This case carries a servo motor and the first gear pair of a wheel drive. Datum: the side plate's inner face J and the wheel axis; depths run inward from J, x points toward the motor, y up.
- Side plate: 84 mm bore; five M5 screws on a 97 mm circle at 90, 150, 210, 270 and 330°.
- Motor, 1.35 kg: flange 60 mm square at depth 34.5, axis (40.2, 17.9), pilot 50 x 3, four M5 on 70. Pinion and collar, 30 mm across, reach 30 mm in from the flange.
- Gear: 68 mm across, depth 5 to 15. Its inner bearing, 26 x 8, lies at 17.5 to 25.5; the outer one's plate has a 72 mm spigot ending at 3.5.
- A second motor's 56 mm end, axis (−40.2, 17.9), lies at depth 52.5, its cable outlets at 62.5. It must draw back 30.5 mm toward J.
- A cover lies 55 mm above the axis.

Gear force 370 N; grease inside; keep it light. 600 a year.

Both gear axes must keep their distance, so one piece holds the motor's pilot and the gear's bearing. With 370 N to carry, 6061 is strong enough and light. At 600 a year I mill it from a block rather than pay for a die.

The body is a 108 mm round, 1 mm under the cover, blended into a 60 mm square pad for the motor. A spigot of 83.96 mm, 3 mm high, centres it in the side plate. Spigot, joint face, 72 mm gear room and 26 mm bearing seat are cut in one set-up, and the motor's side is then located on that spigot. The gear has 2 mm round its tips. The pinion's 33 mm room breaks into the gear's, so the teeth meet there.

The second motor shapes the back. A 58 mm wide channel, 14 mm deep and open upward, leaves the case 20.5 mm deep there; the drawn-back motor reaches 22 mm. A 3.5 mm step clears its cable outlets. The motor can then be lifted out past the case.

The model, in CadQuery:

```python
"""Gear case. z runs along the wheel axis from the motor's flange face, z = 0, toward J at z = 34.5; the brief's depth is 34.5 - z."""

from math import cos, hypot, radians, sin, tan
import cadquery as cq

REGISTER = 0.04
PITCH = {3: 0.5, 4: 0.7, 5: 0.8, 6: 1}
EDGE = 0.5  # lead-in chamfer
MODULE = 1
PINION_Z = 22
GEAR_Z = 66
MOTOR_SQ = 60
MOTOR_PILOT = 50
MOTOR_PCD = 70
MOTOR_CAP_D = 56
MOTOR_ANGLE = 24  # the motors lie this far above the axle
MOTOR_OFFSET = MODULE * (PINION_Z + GEAR_Z) / 2
MOTOR_AT = (MOTOR_OFFSET * cos(radians(MOTOR_ANGLE)), MOTOR_OFFSET * sin(radians(MOTOR_ANGLE)))
CASE_D, CASE_H, CASE_WING, CASE_SPIGOT, CASE_PAD, CASE_PAD_R, CASE_BLEND = 108, 34.5, 33, 3, MOTOR_SQ, 5, 12
CASE_ROOM, CASE_FLOOR, CASE_SEAT_Z, CASE_RELIEF, CASE_RELIEF_Z, CASE_THREAD = 72, 18, 9, 20, 5.5, 12
PINION_ROOM, PINION_ROOM_H, MOTOR_SEAT_H, MOTOR_THREAD = 33, 31, 4, 11
WAY_D, WAY_H, WAY_AT = MOTOR_CAP_D + 2, 14, (-MOTOR_AT[0], MOTOR_AT[1])  # room to draw the other motor back and lift it out
WAY_STEP, WAY_EDGE = 3.5, 6  # and room for its cable outlets
PILOT_D = 84
BOLT_PCD = 97
CASE_SCREW_ANGLES = (90, 150, 210, 270, 330)
SUN_BEARING = (10, 26, 8)  # 6000


def polar(r, angle):
    return (r * cos(radians(angle)), r * sin(radians(angle)))


def circle_of(pcd, count, first=0):
    return [polar(pcd / 2, first + 360 * k / count) for k in range(count)]


def turned(points):
    """A turned piece about z, from the (d, z) corners of its half section."""
    section = cq.Workplane("XZ").polyline([(d / 2, z) for d, z in points]).close()
    return section.revolve(360, (0, 0, 0), (0, 1, 0))


def drilled(d, depth, pilot, pilot_depth):
    """A blind hole down from z = 0, with its drill's 140 degree point; a narrower drill goes on below it."""
    tip = -pilot_depth - pilot / 2 * tan(radians(20))
    return turned([(0, tip), (pilot, -pilot_depth), (pilot, -depth), (d, -depth), (d, 0), (0, 0)])


def tap_drill_depth(d, depth):
    return depth + 2.5 * PITCH[d]


def tapped(d, depth):
    return drilled(d, depth, d - PITCH[d], tap_drill_depth(d, depth))


CASE_SCREWS = [polar(BOLT_PCD / 2, a) for a in CASE_SCREW_ANGLES]
MOTOR_SCREWS = [(MOTOR_AT[0] + x, MOTOR_AT[1] + y) for x, y in circle_of(MOTOR_PCD, 4, 45)]

# case body, blended into the motor's pad
pad = (
    cq.Workplane("XY", origin=(*MOTOR_AT, 0))
    .rect(CASE_PAD, CASE_PAD)
    .extrude(CASE_WING)
    .edges("|Z")
    .fillet(CASE_PAD_R)
)
case = (
    cq.Workplane("XY")
    .circle(CASE_D / 2)
    .extrude(CASE_WING)
    .union(pad)
    .edges("|Z")
    .filter(lambda e: abs(hypot(e.Center().x, e.Center().y) - CASE_D / 2) < 0.01)
    .fillet(CASE_BLEND)
)

# rim and spigot
rim = cq.Workplane("XY", origin=(0, 0, CASE_WING)).circle(CASE_D / 2).extrude(CASE_H - CASE_WING)
spigot = (
    cq.Workplane("XY", origin=(0, 0, CASE_H))
    .circle((PILOT_D - REGISTER) / 2)
    .extrude(CASE_SPIGOT)
    .faces(">Z")
    .edges()
    .chamfer(EDGE)
)
case = case.union(rim.union(spigot))

# wheel room, bearing seat and relief, with lead-ins
top = CASE_H + CASE_SPIGOT
case = case.cut(
    turned([
        (0, CASE_RELIEF_Z),
        (CASE_RELIEF, CASE_RELIEF_Z),
        (CASE_RELIEF, CASE_SEAT_Z),
        (SUN_BEARING[1], CASE_SEAT_Z),
        (SUN_BEARING[1], CASE_FLOOR - EDGE),
        (SUN_BEARING[1] + 2 * EDGE, CASE_FLOOR),
        (CASE_ROOM, CASE_FLOOR),
        (CASE_ROOM, top - EDGE),
        (CASE_ROOM + 2 * EDGE, top),
        (0, top),
    ])
)

# motor seat and pinion room, with lead-in
case = case.cut(
    turned([
        (0, 0),
        (MOTOR_PILOT + 2 * EDGE, 0),
        (MOTOR_PILOT, EDGE),
        (MOTOR_PILOT, MOTOR_SEAT_H),
        (PINION_ROOM, MOTOR_SEAT_H),
        (PINION_ROOM, PINION_ROOM_H),
        (0, PINION_ROOM_H),
    ]).translate((*MOTOR_AT, 0))
)

# way for the other motor
case = case.cut(
    cq.Workplane("XY", origin=(WAY_EDGE - CASE_D, 0, 0))
    .box(CASE_D, 2 * CASE_D, WAY_STEP, centered=(False, True, False))
)
case = case.cut(
    cq.Workplane("XY", origin=(WAY_AT[0], WAY_AT[1] + CASE_D / 2, 0))
    .slot2D(CASE_D + WAY_D, WAY_D, 90)
    .extrude(WAY_H)
)

# tapped holes
case_hole = tapped(5, CASE_THREAD)
for x, y in CASE_SCREWS:
    case = case.cut(case_hole.translate((x, y, CASE_H)))
motor_hole = tapped(5, MOTOR_THREAD).rotate((0, 0, 0), (1, 0, 0), 180)
for x, y in MOTOR_SCREWS:
    case = case.cut(motor_hole.translate((x, y, 0)))

result = case
```
